- Job: the bottom of a 50 kg bench machine. It ties four corner posts together and carries a valve and a strip of terminal boxes.
- Datum: one corner of the 400 x 400 mm plan, x and y along the edges.
- Corners: an M12 foot stud passes up into each post, 20 mm in from both edges. Posts are 40 mm square; the feet hold the underside 8 mm above the bench.
- Terminal strip: lies on top, x 48 to 138, and runs out to y −24. Two M6 screws hold it at (64, −11) and (122, −11), and their threads must be below the strip.
- M4 screw tips may come through the strip at (54.5, 373), (131.5, 373), (80.5, 335) and (131.5, 335).
- Valve: two M4 screws at (316, 115) and (344, 145). Earth screw: M4 at (180, 335).
- 30 a year.

The posts stand directly over the feet, so the plate is only squeezed at its corners, with about 125 N each. In between it carries light units. 4 mm S235 is enough, and gives the M4 screws nearly six threads without nuts.

It is laser-cut, then drilled and tapped in a jig, and painted. A tongue 90 mm wide runs out 24 mm to support the terminal strip where its screws are. M6 would find only four threads in 4 mm, so those two holes are 8.7 mm for clinch nuts. A nut 4 mm high still clears the bench by 4 mm.

The corner holes are 13.5 mm for the M12 studs. Four 7 mm holes give the M4 tips room, so the strip lies flat. All outline corners are rounded to 2 mm.

The part in FreeCAD (millimetres):

```python
"""Floor plate."""

import FreeCAD as App
import Part
from FreeCAD import Vector

CLEARANCE = {3: 3.4, 4: 4.5, 5: 5.5, 6: 6.6, 10: 11, 12: 13.5}
CLINCH_HOLE = {4: 5.4, 6: 8.7}


def shifted(points, by):
    return [(x + by[0], y + by[1]) for x, y in points]


DECK_SIZE = 400
FLOOR_T = 4
POST = 40
CORNERS = [(POST / 2, POST / 2), (DECK_SIZE - POST / 2, POST / 2), (DECK_SIZE - POST / 2, DECK_SIZE - POST / 2), (POST / 2, DECK_SIZE - POST / 2)]
TRAY_X = (48, 138)
TRAY_Y = (-24, 392)
TRAY_SCREWS = [(64, -11), (122, -11)]
PLUG_BOXES = (((93, 373), 5), ((106, 335), 3))  # place and pairs of sockets of the two terminal boxes, for sensors and for coils
PLUG_BOX_END = 12
PLUG_PITCH = (13, 15)
PLUG_BOX_SCREWS = [(x + side * (pairs * PLUG_PITCH[0] + PLUG_BOX_END) / 2, y) for (x, y), pairs in PLUG_BOXES for side in (-1, 1)]
DUMP_AT = (330, 130)  # dump valve on the floor plate
DUMP_SCREWS = shifted([(-14, -15), (14, 15)], DUMP_AT)
FLOOR_EARTH = (180, 335)


def drill(shape, table):
    """Cuts a hole table. Threads stand at their major diameter."""
    cutters = [Part.makeCylinder(d / 2, FLOOR_T + 2, Vector(x, y, -1)) for d, points in table for x, y in points]
    return shape.cut(cutters)


FLOOR_HOLES = [
    (CLEARANCE[12], CORNERS),
    (7, PLUG_BOX_SCREWS),
    (CLINCH_HOLE[6], TRAY_SCREWS),
    (4, [*DUMP_SCREWS, FLOOR_EARTH]),  # tap
]


def floor_outline():
    points = [
        (0, 0),
        (TRAY_X[0], 0),
        (TRAY_X[0], TRAY_Y[0]),
        (TRAY_X[1], TRAY_Y[0]),
        (TRAY_X[1], 0),
        (DECK_SIZE, 0),
        (DECK_SIZE, DECK_SIZE),
        (0, DECK_SIZE),
        (0, 0),
    ]
    return Part.Face(Part.makePolygon([Vector(x, y, 0) for x, y in points]))


plate = floor_outline().extrude(Vector(0, 0, FLOOR_T))
plate = plate.makeFillet(2, [e for e in plate.Edges if e.BoundBox.ZLength > FLOOR_T / 2])
plate = drill(plate, FLOOR_HOLES)

result = plate
Part.show(result)
```
